A bag palletizer's arm rides up its column on two profile rails, and each rail needs a straight seat on the column's welded 250 mm face. Measured from the rail's centre line, the face is flat to 17 mm on the outer side and free to 30 mm on the inner side; the rail is 23 mm wide and 2,380 mm long, its underside lies 10 mm ahead of the face, and its 40 M6 screws stand at 60 mm pitch, 20 mm from the ends, reaching 7 mm below it. The rail must be pushed against a stop on its inner side, the blocks run 5.5 mm above its underside and pull with up to 8 kN each in normal work, and 240 seats are needed a year.

The seat has to be true after welding, so I start from 30 x 12 mm S235 flat bar, weld it to the column and only then mill it. Milling takes 2 mm off where the rail lies and leaves a 5 mm wide strip standing on the inner side. That strip is the shoulder that sets the rail's line; at 2 mm high it stays 3.5 mm under the blocks.

The bar reaches 13.5 mm outward from the rail's centre, which leaves 3.5 mm of flat column for the weld, and 16.5 mm inward. The remaining 10 mm of thickness holds the whole 7 mm of screw thread, so the column's wall needs no tapping. The 40 holes are tapped right through the bar at the rail's own pitch. Mild steel welds easily and is strong enough: a block's 8 kN may fall on a single M6 screw, whose 7 mm of thread in S235 should strip only at about 20 kN.

The part in CadQuery (millimetres):

```python
"""Lift pad."""

import cadquery as cq


def row(pitch, count):
    return [(k - (count - 1) / 2) * pitch for k in range(count)]


RAIL_W = 23
RAIL_PITCH = 60
PAD_W, PAD_T, PAD_STOCK, SHOULDER_W = 30, 10, 12, 5
LIFT_RAIL_L = 2380
LIFT_RAIL_HOLES = row(RAIL_PITCH, 40)

PAD_EDGE = RAIL_W / 2 + SHOULDER_W


def rail_pad(length, width, holes):
    """A flat, welded on and then milled: the rail lies on it against the shoulder."""
    section = [
        (PAD_EDGE - width, 0),
        (PAD_EDGE, 0),
        (PAD_EDGE, PAD_STOCK),
        (RAIL_W / 2, PAD_STOCK),
        (RAIL_W / 2, PAD_T),
        (PAD_EDGE - width, PAD_T),
    ]
    drills = cq.Workplane("XY").pushPoints([(x, 0) for x in holes]).circle(6 / 2).extrude(PAD_STOCK)
    return cq.Workplane("YZ").polyline(section).close().extrude(length / 2, both=True).cut(drills)


result = rail_pad(LIFT_RAIL_L, PAD_W, LIFT_RAIL_HOLES)
```
